Please design the plain wall that closes one side of the drone's octagonal hub, between two arm roots. It keeps spray and fingers out and carries none of the arms' load.

Measure from the middle of the opening. Two horizontal plates, each 4 mm thick, are 60 mm apart. Each has two slots, centred 35 mm left and right, 3.3 mm wide and straight for 18 mm, with round ends beyond. The cheeks of the arm roots limit the length: they are 135.5 mm apart at 1.5 mm inside the slots' centreline, and diverge outwards. The wall goes in from above before the upper plate is fitted, and has to come out again for repairs. It works outdoors and is hosed down. Six go into each drone, so 1,200 a year.

Since the plates already have slots, the wall can hold itself: two tabs at the top and two at the bottom are trapped when the upper plate goes on, with no screws. I rout it from 3 mm phenolic laminate, which leaves 0.3 mm of play in the slots.

- The body is 135 × 59.8 mm, so it slips between cheeks and plates without forcing them apart.
- The tabs are 17.8 mm wide for the 18 mm straight of the slots. They end 0.2 mm short of the plates' outer faces, so nothing stands proud.
- A round cutter can't leave a sharp inside corner. Beside each tab I let it run 1.65 mm into the edge, as a 3.3 mm wide relief. Without these eight reliefs the corner radii would ride on the slot's edge and hold the panel off the plate.

CAD program (build123d, mm):

```python
"""Side panel."""

import math
from build123d import *

PLATE_T = 3
HUB_T = 4
HUB_H = 60  # between the plates
PANEL_L = 135
TAB_W, TAB_PITCH = 18, 70


def panel_outline():
    """A wall between two root blocks; its tabs stand in both plates."""
    with BuildSketch() as outline:
        RectangleRounded(PANEL_L, HUB_H - 0.2, 1)
        with Locations((-TAB_PITCH / 2, 0), (TAB_PITCH / 2, 0)):
            Rectangle(TAB_W - 0.2, HUB_H + 2 * HUB_T - 0.4)
        roots = outline.vertices().filter_by(lambda v: abs(v.X) < PANEL_L / 2 - 5 and abs(v.Y) < HUB_H / 2)
        with Locations(*[(v.X + math.copysign(1.65, abs(v.X) - TAB_PITCH / 2) * math.copysign(1, v.X), v.Y) for v in roots]):
            Circle(1.65, mode=Mode.SUBTRACT)  # cutter reliefs
    return outline.sketch


with BuildPart() as panel:
    extrude(panel_outline(), PLATE_T)

result = panel.part
```
